The last wheel of a servo's train turns the output shaft, runs on the lower output bearing and provides the end stop. Zero is its underside, on the output axis.

- Bearing 4×9×2.5, from 0 to 2.5, on a fixed post; up to 160 N.
- Driving pinion: 13 teeth, module 0.3, 20°, shift +0.3, centres 8.1, teeth from 1.1 to 4.3. Ratio 41:13, tooth force 109 N.
- Shaft foot from above: a hexagon 5.24 across flats, one corner cut back, 1.5 long, ending at 2.6. It carries 0.67 N m.
- Chamber 13.2 wide; another gear passes above 4.3.
- Stop: a fixed rib whose face is 1.2 from the axis, top at -0.15, ends 6 from the centre line; the floor is at -1.2. Stop at 90° each way from neutral.

Two thousand a year, greased, under vibration.

The 41 teeth, shifted -0.3, are 12.72 mm across and clear the chamber by 0.24 mm on each side. They are 2.9 mm wide, from 1.2 to 4.1 mm, and stay inside the pinion's length.

The bearing sits inside the wheel and overlaps the teeth in height, which saves 1.3 mm. Its 8.99 mm seat is a light press fit in an 11.2 mm hub, with a relief above that keeps the inner ring free. Over it a 1.5 mm web carries the hexagon hole. This is broached 5.2 mm across flats with the same cut corner, so the shaft goes in one way only.

Below the hub's rim hangs a lug 2.4 mm wide and 1 mm high. Half its width equals the rib's 1.2 mm offset, so it lands flat at 90°, with about 131 N at stall.

109 N on these teeth gives some 1,700 MPa, hence 16MnCr5: turned, lug milled, hobbed and case-hardened, with the bearing seat ground last.

The model, in CadQuery:

```python
"""Output wheel. Underside of the hub on z = 0; the lower bearing sits inside it, and the stop lug hangs below it on +y."""

import math
import cadquery as cq

EDGE, SMALL_EDGE, SEAM_EDGE = 0.3, 0.2, 0.1  # chamfers; EDGE is also the lead-in of bores, seats and spigots
MODULE, PRESSURE_ANGLE = 0.3, 20  # module 0.3 is the finest hob
SLOW = 0.01
OUTPUT_WHEEL = (41, -0.3, SLOW)  # teeth, shift, thinned


def tip_d(gear):
    teeth, shift, _ = gear
    return MODULE * (teeth + 2 + 2 * shift)


LOWER_BEARING, LOWER_BEARING_Z = (4, 9, 2.5), 20  # 684
LOWER_SEAT_D = 8.99
RELIEF, RELIEF_D = 0.1, 7.8  # over the inner rings, which must not rub
OUTPUT_WHEEL_TOP, OUTPUT_FACE, OUTPUT_HUB_D = 24.1, 2.9, 11.2
LUG_WIDTH, LUG_H = 2.4, 1  # on the hub's rim; it lands flat on the deck's rib at 90 degrees each way
FOOT_AF = 5.2


def tooth_gaps(gear, z, depth):
    """The involute gaps of a spur gear, with a tooth on +X, from z down."""
    teeth, shift, thinned = gear
    pressure = math.radians(PRESSURE_ANGLE)
    pitch_r = MODULE * teeth / 2
    base_r = pitch_r * math.cos(pressure)
    root_r = pitch_r - MODULE * (1.25 - shift)
    outer_r = tip_d(gear) / 2 + 0.005
    tooth = MODULE * (math.pi / 2 + 2 * shift * math.tan(pressure)) - thinned

    def flank(r, side):
        roll = math.acos(min(base_r / r, 1))
        half = math.pi / teeth - tooth / 2 / pitch_r - (math.tan(pressure) - pressure) + math.tan(roll) - roll
        return r * math.cos(half), side * r * math.sin(half)

    start_r = max(base_r, root_r + 0.02)
    radii = [start_r + (outer_r - start_r) * (k / 5) ** 1.5 for k in range(6)]
    gap = (
        cq.Workplane("XY", origin=(0, 0, z))
        .moveTo(*flank(start_r, 1))
        .spline([flank(r, 1) for r in radii])
        .lineTo(outer_r + MODULE, 0)
        .lineTo(*flank(outer_r, -1))
        .spline([flank(r, -1) for r in reversed(radii)])
        .lineTo(*flank(root_r, -1))
        .lineTo(*flank(root_r, 1))
        .close()
        .extrude(-depth)
        .val()
    )
    return (
        cq.Workplane("XY")
        .polarArray(0, 180 / teeth, 360, teeth)
        .eachpoint(lambda loc: gap.moved(loc))
    )


def foot_corners(across):
    """A hexagon with its corner on +X cut back to the flats' radius."""
    corner_r = across / math.sqrt(3)
    cut = across / 2 * math.tan(math.radians(15))
    return [(across / 2, cut), *((corner_r * math.cos(k * math.pi / 3), corner_r * math.sin(k * math.pi / 3)) for k in range(1, 6)), (across / 2, -cut)]


height = OUTPUT_WHEEL_TOP - LOWER_BEARING_Z

wheel = (
    cq.Workplane("XY", origin=(0, 0, height))
    .circle(tip_d(OUTPUT_WHEEL) / 2)
    .extrude(-OUTPUT_FACE)
    .cut(tooth_gaps(OUTPUT_WHEEL, height, OUTPUT_FACE))
)
hub = cq.Workplane("XY").circle(OUTPUT_HUB_D / 2).extrude(height - OUTPUT_FACE)
seat = cq.Workplane("XY").circle(LOWER_SEAT_D / 2).extrude(LOWER_BEARING[2])
relief = cq.Workplane("XY").circle(RELIEF_D / 2).extrude(LOWER_BEARING[2] + RELIEF)
foot = cq.Workplane("XY").polyline(foot_corners(FOOT_AF)).close().extrude(height)

lug = (
    cq.Workplane("XY")
    .circle(OUTPUT_HUB_D / 2)
    .circle(LOWER_SEAT_D / 2 + EDGE)
    .extrude(-LUG_H)
    .intersect(
        cq.Workplane("XY", origin=(0, 0, -LUG_H))
        .box(LUG_WIDTH, OUTPUT_HUB_D, LUG_H, centered=(True, False, False))
    )
)

result = (
    wheel.union(hub)
    .cut(seat)
    .cut(relief)
    .faces("<Z")
    .edges(cq.selectors.RadiusNthSelector(0))
    .chamfer(EDGE)
    .faces(">Z")
    .workplane(origin=(0, 0, height))
    .cskHole(FOOT_AF - 2 * SEAM_EDGE, FOOT_AF + 2 * SMALL_EDGE, 90, depth=height)
    .cut(foot)
    .union(lug)
)
```
